Front half of the robot's lower cover, and its bumper: pushed in 2 mm, it must press switches whose edge stands at 243 mm radius, 98 to 105 mm high.

Datum: robot's vertical axis and floor; angles run from the front to the right.

- Rubber mounts, 10 mm across: M4 studs pointing down from faces 189 high at ±118, 184 forward; M4 sockets in faces 118 high at ±170, 143 forward.
- Rear half: joint across the axis, 0.5 mm gap. Lamp ring: from 218 up. Rubber rim: on the lower edge, 25 high.
- Two dock contacts, 42 × 10 × 12: centres 92 and 122 high, backs 240 forward, M4 threads at ±15, an 8 mm terminal boss behind.
- M20 sensors: 150 high, at 0° and ±41°. M19 switch at 66°, M12 socket at 76°: 182 high. M10 receiver: 0°, 66 high.

Maximum radius 280. 2,000 a year.

A bumper must touch first, so the wall bulges to 250 mm radius at 140 mm height. At the switches its inner face stands at 245.1 mm, which leaves the 2 mm of travel. The upper edge stops 1.5 mm under the lamp ring, so that the skirt can float.

ABS, injection moulded with a 3.5 mm wall, gives lugs, pockets and laps in one piece. The four ribbed lugs have 4.5 mm slots open to the rear, so the skirt slides onto its mounts from the front. Ribs reach past the joint and back the other half, at different heights left and right.

The dock contacts sit in drafted pockets with 3 mm of plastic behind them, and stand at least 2 mm proud of the skin. A hole lets each terminal boss through, so the lead meets metal.

The round fittings point in five directions round the axis. Moulding most of their holes would need slides, so all are drilled afterwards. Holes of the threads' own diameters would leave the fittings no play, so each is 0.3 mm wider: 20.3, 19.3, 12.3 and 10.3 mm.

The part in FreeCAD (millimetres):

```python
"""Front skirt."""

import FreeCAD as App
import Part
from FreeCAD import Vector
from math import cos, radians, sin, sqrt, tan

SHELL_WALL = 3.5
WALL = 3
SEAM = 0.5
DRAFT = 1
SKIRT_R, BELLY_Z, BELLY_R = 250, 140, 550
SKIRT_Z, SKIRT_GAP = 25, 1.5  # the gap under the light ring lets the skirt float
RING_Z = 218
SONAR_Z, SONAR_ANGLES, SONAR_D = 150, (-41, 0, 41), 20
FITTING_Z, SWITCH_ANGLE, SWITCH_D, SOCKET_ANGLE, SOCKET_D = 182, 66, 19, 76, 12
CONTACT_Z = (92, 122)
CONTACT_W = 42
CONTACT_H = 10
CONTACT_Y = -240
CONTACT_PITCH = 30
RECEIVER_Z, RECEIVER_D = 66, 10
FITTING_PLAY = 0.3  # the drilled holes are wider than the fittings' threads by this
CASTER_H = 100
PLATE_T = 3
BASE_TOP = CASTER_H + PLATE_T
DECK_Z = 204
BOBBIN_H = 15
TOP_LUG = (118, 184)
LOW_LUG = (170, 143)
LUG_W = 14
LUG_SEAT = 14
TOP_SEAT, LOW_SEAT = DECK_Z - BOBBIN_H, BASE_TOP + BOBBIN_H
SKIRT_LAPS = {1: (60, 150), -1: (80, 170)}  # heights at each side of a half
LAP_L = 8
CLEAR = {3: 3.4, 4: 4.5, 5: 5.5, 6: 6.6}
FAR = 1200
SIDES = (-1, 1)


def slope(degrees):
    return tan(radians(degrees))


def skirt_r(z, inset=0):
    return SKIRT_R - BELLY_R + sqrt((BELLY_R - inset) ** 2 - (z - BELLY_Z) ** 2)


def on_skirt(z, angle):
    """The placement that touches the skirt, its z pointing out; the angle runs from the front toward +x."""
    out, lean = Vector(sin(radians(angle)), -cos(radians(angle)), 0), (z - BELLY_Z) / BELLY_R
    x_dir = Vector(0, 0, 1).cross(out)
    z_dir = out * sqrt(1 - lean**2) + Vector(0, 0, lean)
    return App.Placement(out * skirt_r(z) + Vector(0, 0, z), App.Rotation(x_dir, z_dir.cross(x_dir), z_dir, "ZXY"))


def prism(points, direction):
    return Part.Face(Part.makePolygon(points + points[:1])).extrude(direction)


def turned(points):
    """A body of revolution inside an arc through three points of (radius, height); its seam lies at the side."""
    start, middle, end = [Vector(r, 0, z) for r, z in points]
    arc = Part.Arc(start, middle, end).toShape()
    rest = Part.makePolygon([end, Vector(0, 0, end.z), Vector(0, 0, start.z), start])
    return Part.Face(Part.Wire([arc] + rest.Edges)).revolve(Vector(0, 0, 0), Vector(0, 0, 1), 360)


def barrel(inset=0):
    return turned([(skirt_r(z, inset), z) for z in (-20, BELLY_Z, 270)])


def lap(z, side, way, r, body):
    """A level rib that reaches past the side seam and backs the next shell, whose inner radius is r. Its own shell lies toward way along y."""
    edge, root = r - 0.3, 50
    plan = [(r - 5, -LAP_L), (edge - 1.2, -LAP_L), (edge - 0.2, 3 - LAP_L), (edge, SEAM / 2), (r + 2, SEAM / 2), (r + 2, root), (r - 5.8, root)]
    finger = prism([Vector(side * x, way * y, z - 2) for x, y in plan], Vector(0, 0, 4))
    profile = [(-LAP_L, -0.7), (root, -1.3), (root, 1.3), (-LAP_L, 0.7)]
    taper = prism([Vector(-300, way * y, z + h) for y, h in profile], Vector(600, 0, 0))
    return finger.common(taper).common(body)


def skirt_lugs(at, seat, way):
    """Two ribbed lugs with open slots, over (1) or under (-1) their rubber mounts; drafted but for the seat."""
    (x, y), tip, flat, root = at, 6, LUG_SEAT, 58
    side = [(-tip, 0), (flat, 0), (root, (flat - root) * slope(DRAFT)), (root, WALL + root * slope(0.55)), (-tip, WALL - tip * slope(0.55))]
    plate = prism([Vector(-200, -y - a, seat + way * h) for a, h in side], Vector(400, 0, 0))
    slot_r = CLEAR[4] / 2
    tip_w = LUG_W / 2
    root_w = tip_w + (root + tip) * slope(DRAFT)
    lugs = []
    for s in SIDES:
        mount = Vector(s * x, -y, seat - 10)
        plan = [(-slot_r, 0), (-slot_r, tip), (-tip_w, tip), (-root_w, -root), (root_w, -root), (tip_w, tip), (slot_r, tip), (slot_r, 0)]
        outline = Part.makePolygon([mount + Vector(a, b, 0) for a, b in plan])
        slot_end = Part.Arc(mount + Vector(slot_r, 0, 0), mount + Vector(0, -slot_r, 0), mount + Vector(-slot_r, 0, 0)).toShape()
        lug = Part.Face(Part.Wire(outline.Edges + [slot_end])).extrude(Vector(0, 0, 20)).common(plate)
        sections = []
        for reach, width, height in ((7, 1.6, 2.5), (root, 2.7, 18)):
            low, high = sorted((seat + way, seat + way * (1 + height)))
            corners = [(-width / 2, low), (width / 2, low), (width / 2, high), (-width / 2, high), (-width / 2, low)]
            sections.append(Part.makePolygon([Vector(s * x + a, -y - reach, h) for a, h in corners]))
        rib = Part.makeLoft(sections, True)
        lugs.append(lug.fuse(rib).common(barrel(1)))
    return lugs


def skirt_half():
    half = barrel().cut(barrel(SHELL_WALL))
    half = half.fuse(skirt_lugs(TOP_LUG, TOP_SEAT, -1) + skirt_lugs(LOW_LUG, LOW_SEAT, 1))
    half = half.common(Part.makeBox(2 * FAR, FAR - SEAM / 2, RING_Z - SKIRT_GAP - SKIRT_Z, Vector(-FAR, -FAR, SKIRT_Z)))
    for side, heights in SKIRT_LAPS.items():
        for z in heights:
            half = half.fuse(lap(z, side, -1, skirt_r(z, SHELL_WALL), barrel(1)))
    return half.removeSplitter()


def contact_pocket(z, grow, y):
    r = 1 + grow
    corners = []
    for i, (sx, sz) in enumerate(((1, 1), (-1, 1), (-1, -1), (1, -1))):
        centre = Vector(sx * (CONTACT_W / 2 - 1), y, z + sz * (CONTACT_H / 2 - 1))
        angles = [radians(90 * i + a) for a in (0, 45, 90)]
        corners.append([centre + Vector(r * cos(a), 0, r * sin(a)) for a in angles])
    edges = []
    for i in range(4):
        edges.append(Part.LineSegment(corners[i - 1][2], corners[i][0]).toShape())
        edges.append(Part.Arc(*corners[i]).toShape())
    return Part.Wire(edges)


def contact_room(z, grow):
    return Part.makeLoft([contact_pocket(z, grow + 0.1 + k * slope(DRAFT), CONTACT_Y + grow - k) for k in (0, 24)], True, True)


TERMINAL_D = 8
SKIRT_HOLES = [(SONAR_Z, a, SONAR_D) for a in SONAR_ANGLES]  # height, angle, diameter of the thread
FRONT_HOLES = [*SKIRT_HOLES, (FITTING_Z, SWITCH_ANGLE, SWITCH_D), (FITTING_Z, SOCKET_ANGLE, SOCKET_D), (RECEIVER_Z, 0, RECEIVER_D)]


def front_skirt_moulding():
    skirt = skirt_half()
    for z in CONTACT_Z:  # pockets for the dock contacts
        skirt = skirt.fuse(contact_room(z, WALL).common(barrel(1)))
        skirt = skirt.cut(contact_room(z, 0))
        for x, r in ((0, TERMINAL_D / 2 + 0.3), (-CONTACT_PITCH / 2, CLEAR[4] / 2), (CONTACT_PITCH / 2, CLEAR[4] / 2)):
            skirt = skirt.cut(Part.makeCylinder(r, 10, Vector(x, CONTACT_Y - 5, z), Vector(0, 1, 0)))
    return skirt.removeSplitter()


skirt = front_skirt_moulding()
for z, angle, d in FRONT_HOLES:
    drill = Part.makeCylinder((d + FITTING_PLAY) / 2, 16, Vector(0, 0, -8))
    skirt = skirt.cut(drill.transformed(on_skirt(z, angle).toMatrix()))

result = skirt
Part.show(result)
```
